- Seals the sight glass of a pump's oil case, so that oil at up to 90 °C doesn't weep out past the pane.
- All heights are from the floor of the pane's pocket.
- Pane: 21 × 103 × 3 mm, corners of 4 mm radius, edges ground. Its outer face must lie 4 mm above the floor.
- Pocket: 24.7 × 106.7 mm at its floor, corners of 5.85 mm radius, 5 mm deep. The walls lean outward by 3°.
- Window in the floor: 12.7 × 88.7 mm with round ends; nothing may show in it.
- The frame over the pane is slender and held at its two ends only. It can press lightly on the pane, but can't supply a sealing force.
- Inside pressure: close to that of the room.
- Required: 4,000 a year.

Since the frame can't press hard, the seal must work sideways, between the pane's edge and the pocket's wall. That calls for a tray-shaped ring, compression-moulded in NBR, which stands hot mineral oil.

The rim is 2.5 mm thick when free. The gap that it fills is 1.9 mm wide at the pane's inner face and 2.0 mm at the top of the rim, so it is squeezed by 20 to 24 % all round, with no help from the frame.

A 1 mm lip passes under the pane. It keeps glass off metal and puts the outer face at 4 mm. Its opening is 13 × 89 mm, 0.15 mm behind the window's edge, so it stays out of sight.

The rim is 3 mm high and ends 1 mm below the pane's outer face. The seal is stretched on to the pane first, and both are pushed into the pocket. The rim measures 26 × 108 mm outside and the pocket's mouth only 25.2 × 107.2 mm, so with a square foot 0.4 mm all round would catch on the mouth's edge, which can roll or cut the rim. The foot's outer edge therefore has a bevel, 1 mm in and 1 mm up. The foot is 24 × 106 mm and enters freely, the bevel leads the rim in, and beside the pane's edge the rim keeps its full squeeze.

The part in FreeCAD (millimetres):

```python
"""Glass seal. Its rim is squeezed between the pane's edge and the pocket, so the slender frame carries no sealing force."""

import FreeCAD as App
import Part
from FreeCAD import Vector

GLASS, GLASS_R, WINDOW = (21, 103, 3), 4, (12, 88)
GLASS_RIM = 2.5
GLASS_LIP = 1
FOOT_BEVEL = 1  # leads the rim into the pocket, and ends where the pane's edge begins


def round_pane(margin):
    """A pane with rounded corners, so far outside the sight glass."""
    width, length = GLASS[0] + 2 * margin, GLASS[1] + 2 * margin
    pane = Part.makeBox(width, length, GLASS[2], Vector(-width / 2, -length / 2, 0))
    corners = [e for e in pane.Edges if e.BoundBox.ZLength > GLASS[2] / 2]
    return pane.makeFillet(GLASS_R + margin, corners)


r = (WINDOW[0] + 1) / 2
y = (WINDOW[1] + 1) / 2 - r
outline = Part.Wire([
    Part.LineSegment(Vector(r, -y, 0), Vector(r, y, 0)).toShape(),
    Part.Arc(Vector(r, y, 0), Vector(0, y + r, 0), Vector(-r, y, 0)).toShape(),
    Part.LineSegment(Vector(-r, y, 0), Vector(-r, -y, 0)).toShape(),
    Part.Arc(Vector(-r, -y, 0), Vector(0, -y - r, 0), Vector(r, -y, 0)).toShape(),
])
window = Part.Face(outline).extrude(Vector(0, 0, GLASS[2]))

seal = round_pane(GLASS_RIM)
foot = min(seal.Faces, key=lambda f: f.CenterOfMass.z)
seal = seal.makeChamfer(FOOT_BEVEL, foot.Edges)

result = seal.cut(window).cut(round_pane(0).translated(Vector(0, 0, GLASS_LIP)))
Part.show(result)
```
